A hand-cranked worm tilts the head of a welding positioner. Its two bearing blocks and the tilt's end stop load an upright of 3 mm sheet, which needs local stiffening. Positions are from the worm's mid-length, in the plane of the sheet.

- Blocks: feet 15 mm long and 44 mm high, centred 49.5 mm each way along the worm. Each has two M6 threads, 15 mm above and below the worm's axis.
- Stop pin: a 12 mm spigot, 5 mm long, under a 20 mm shoulder for welding, 38.6 mm above the axis and 11.9 mm away from the handwheel end.
- Loads: 1.3 kN along the worm; 3.5 kN sideways on the pin, 21.5 mm from the sheet.
- Room: a gear passes 17 mm from the sheet. The head's pivot lies 83 mm above the worm; keep 30 mm round it free.
- 1,000 a year.

The stop pin is the hard case. With a 6 mm plate the force acts 15.5 mm from its face, so 3.5 kN puts 54 N m into the plate. Bare 3 mm sheet would flex there; a plate twice as thick is eight times as stiff. S355 yields at 355 MPa against 235 for ordinary mild steel, and it still welds to the sheet.

One plate serves both blocks and the pin, so their positions come from a single laser cut. It is 114 mm long and ends level with the blocks' outer faces. It reaches 28 mm below the worm's axis and 53 mm above it at the stop, which leaves 8 mm of steel beyond the pin's hole. Toward the handwheel the top edge slopes down to 26 mm, since only a block needs backing there.

The pin's hole is 12.3 mm, and its 5 mm spigot stays within the plate. Four 6.6 mm holes let M6 screws clamp the blocks through sheet and plate together.

CAD program (FreeCAD, mm):

```python
"""Doubler. Carries the worm's blocks and the stop pin, and spreads their loads over the left upright.

x = 0 is the sheet's face, z is up, and the head's pivot is at y = 0, z = 298.
The worm's mid-length is at y = -21.5, z = 217.8; its axis rises 15 degrees toward the handwheel, on the -y side.
"""

import FreeCAD as App
import Part
from FreeCAD import Vector

CLEAR = {3: 3.4, 4: 4.5, 5: 5.5, 6: 6.6, 8: 9, 10: 11}
PIVOT_Z = 298
TILT_M = 2
TILT_TEETH = 70
TILT_WORM_D = 26
TILT_CENTRES = (TILT_M * TILT_TEETH + TILT_WORM_D) / 2
CRANK_RISE = 15  # degrees that the worm's axis rises toward the handwheel
BLOCK_Y = 42
BLOCK_T = 15
BLOCK_H = 44
BLOCK_SCREWS = (-15, 15)
DOUBLER_T = 6
STOP_R = 46
STOP_D = 12
X = Vector(1, 0, 0)


def prism(points, thickness):
    """A polygon in YZ, extruded along x; the third number rounds that corner."""
    corners = [Vector(0, y, z) for y, z, r in points]
    solid = Part.Face(Part.makePolygon(corners + corners[:1])).extrude(X * thickness)
    for y, z, r in points:
        middle = Vector(thickness / 2, y, z)
        edges = [e for e in solid.Edges if (e.CenterOfMass - middle).Length < 0.001]
        solid = solid.makeFillet(r, edges)
    return solid


def hole(d, at):
    return Part.makeCylinder(d / 2, DOUBLER_T, at, X)


CRANK = (App.Placement(Vector(0, 0, PIVOT_Z), App.Rotation(X, -CRANK_RISE))
         * App.Placement(Vector(0, 0, -TILT_CENTRES), App.Rotation(X, 90)))  # z toward the handwheel
LEFT_HOLES = [CRANK.multVec(Vector(0, y, s * (BLOCK_Y + BLOCK_T / 2))) for s in (1, -1) for y in BLOCK_SCREWS]
STOP_AT = Vector(0, 0, PIVOT_Z - STOP_R)

end, half = BLOCK_Y + BLOCK_T, BLOCK_H / 2
plate = prism([(-half - 6, -end, 4), (53, -end, 12), (53, -8, 12), (half + 4, end, 4), (-half - 6, end, 4)], DOUBLER_T)
plate = plate.transformed(CRANK.toMatrix())
plate = plate.cut([hole(CLEAR[6], p) for p in LEFT_HOLES] + [hole(STOP_D + 0.3, STOP_AT)])

result = plate
Part.show(result)
```
